- Guides one lift pin in a heated aluminium table; the pin slides up and down for every wafer.
- Pin: alumina, 3.8 mm.
- Datum: floor of a counterbore in the table's underside. The counterbore is 20 mm across and 8 deep.
- From that floor a hole of 8 mm goes 20.5 mm further in; its mouth is countersunk to 9.2 mm.
- A retaining ring, 1 mm thick, lies with its inner face 3.2 mm outside the datum.
- Table: 20 to 400 °C, vacuum, oxygen plasma.
- Must come out for replacement once the ring is drawn.
- 600 a year.

Rubbing against alumina pins at 400 °C in plasma calls for alumina here too. It is pressed and fired, then ground on the shank and in the bore.

Aluminium grows about three times as much as alumina, so a pressed-in bush would come loose when hot. This one is loose from the start: a 7.9 mm shank in the 8 mm hole, held by a flange of 19.4 x 3 mm with 0.2 mm play under the retaining ring.

The bore is 4 mm, 0.2 over the pin. With 23 mm of guided length the pin can lean in the bush by 0.2 / 23, about half a degree. The loose bush leans too: at 400 °C its shank has about 0.15 mm of play over 19 mm of hole, and 0.15 / 19 is nearly another half degree. In all, the pin can lean by about one degree. The 20 mm shank stops 0.5 mm short of the hole's end, so the flange always seats first. The root under the flange has a 0.4 mm radius against cracking, which the countersunk mouth clears. The other edges have 0.4 mm chamfers against chipping.

The model, in build123d:

```python
"""Pin bush."""

from build123d import *

BUSH_D, BUSH_L, BUSH_BORE, BUSH_EDGE = 7.9, 20, 4, 0.4  # it guides the lift pin to within 5 of the wafer
FLANGE_D = 19.4
FLANGE_T = 3
ON_FLOOR = (Align.CENTER, Align.CENTER, Align.MIN)
stock = 0

with BuildPart() as bush:
    Cylinder(FLANGE_D / 2, FLANGE_T, align=ON_FLOOR)
    with BuildSketch():
        Circle(BUSH_D / 2 + stock)
    extrude(amount=-BUSH_L)
    Hole(BUSH_BORE / 2 - stock)
    nose, shoulder, back = bush.edges().filter_by(GeomType.CIRCLE).group_by(Axis.Z)
    root, rim = shoulder.sort_by(SortBy.RADIUS)
    chamfer([*nose, *back, rim], BUSH_EDGE)
    fillet(root, BUSH_EDGE)

result = bush.part
```
